Four uprights of a robot's frame end at the same height and need tying together; the robot's head stands on whatever ties them. Datum is the centre between them, with x across and y to the rear. The uprights are 30 mm square, at x ±103, y ±135, each with an M8 thread in its end.

The head's stand has a flat steel foot with M5 screws from above at x ±55, y 22 and 45. Somebody may push the head with 120 N, 190 mm above the foot. Two rubber mounts with 6 mm long M4 studs stand at x ±105, y −45. A cable bundle comes up at (0, −65) in a 30 mm snap bushing. Below (−72, −60) is a float switch with a 28 mm head, which must be drawn out upward. The cover around leaves a round space 390 mm across. Yearly need: 100.

The plate covers the four posts and no more: 236 × 300 mm with 6 mm corners, which stays inside the round cover. Four 9 mm holes take the M8 screws.

The push on the head puts 120 × 0.19 = 23 Nm into the plate. The weakest section runs through the cable hole and the float's hole, where 174 mm of width is left. Even if all 23 Nm passed there, 4 mm of thickness gives 23,000/464 = 50 MPa, which is low for 6061-T6.

4 mm also gives the M4 studs of the rubber mounts a usable thread in the plate itself. The M5 screws of the stand carry more, so they get self-clinching nuts, pressed in from below into drilled holes. The float's hole is 32 mm, which leaves 2 mm round its head.

The outline and large holes are laser cut, and the plate is anodised. It needs no bends.

CAD program (build123d, mm):

```python
"""Top plate."""

import functools
from build123d import *

CLEAR = {3: 3.4, 4: 4.5, 5: 5.5, 6: 6.6, 8: 9}  # ISO 273, medium
CLINCH = {3: (4.2, 6.3, 1.5), 4: (5.4, 7.9, 2), 5: (6.4, 8.7, 2)}  # self-clinching nuts: shank, body, height
BUSH_HOLE = 30  # snap bushing for cables
SHELL_MOUNTS = [(-105, -45), (105, -45)]
STAND_FOOT_SCREWS = [(x, y) for x in (-55, 55) for y in (22, 45)]
TOP_T = 4
POST = 30
POST_X, POST_Y = 103, 135
LONG_POSTS = [(x, y) for x in (-POST_X, POST_X) for y in (-POST_Y, POST_Y)]
TOP_BUSH = (0, -65)
LEVEL_AT = (-72, -60)
UP = (0, 0, 1)
RIGHT = (1, 0, 0)
REAR = (0, 1, 0)
CUT, ADD = Mode.SUBTRACT, Mode.ADD


def both(half):
    return (-half, half)


def push(sketch, span, axis="z", mode=ADD):
    """Extrudes a sketch over a span of an axis. The sketch's x and y are the other two axes, in the order x, y, z."""
    plane, way = {"x": (Plane.YZ, RIGHT), "y": (Plane.XZ, REAR), "z": (Plane.XY, UP)}[axis]
    extrude(Pos(Vector(way) * span[0]) * (plane * sketch), span[1] - span[0], dir=way, mode=mode)


def block(u, v, span, radius=0, axis="z", mode=ADD):
    with BuildSketch() as outline, Locations((sum(u) / 2, sum(v) / 2)):
        size = (abs(u[1] - u[0]), abs(v[1] - v[0]))
        RectangleRounded(*size, radius) if radius else Rectangle(*size)
    push(outline.sketch, span, axis, mode)


def rods(d, points, span, axis="z", mode=ADD):
    with BuildSketch() as circles, Locations(*points):
        Circle(d / 2)
    push(circles.sketch, span, axis, mode)


def holes(d, points, span, axis="z"):
    rods(d, points, span, axis, CUT)


@functools.cache
def make_top_plate():
    span = (0, TOP_T)
    with BuildPart() as part:
        block(both(POST_X + POST / 2), both(POST_Y + POST / 2), span, 6)
        holes(BUSH_HOLE, [TOP_BUSH], span)
        holes(CLEAR[8], LONG_POSTS, span)
        holes(CLINCH[5][0], STAND_FOOT_SCREWS, span)
        holes(4, SHELL_MOUNTS, span)
        holes(BUSH_HOLE + 2, [LEVEL_AT], span)  # the floats are drawn out through it
    return part.part


result = make_top_plate()
```
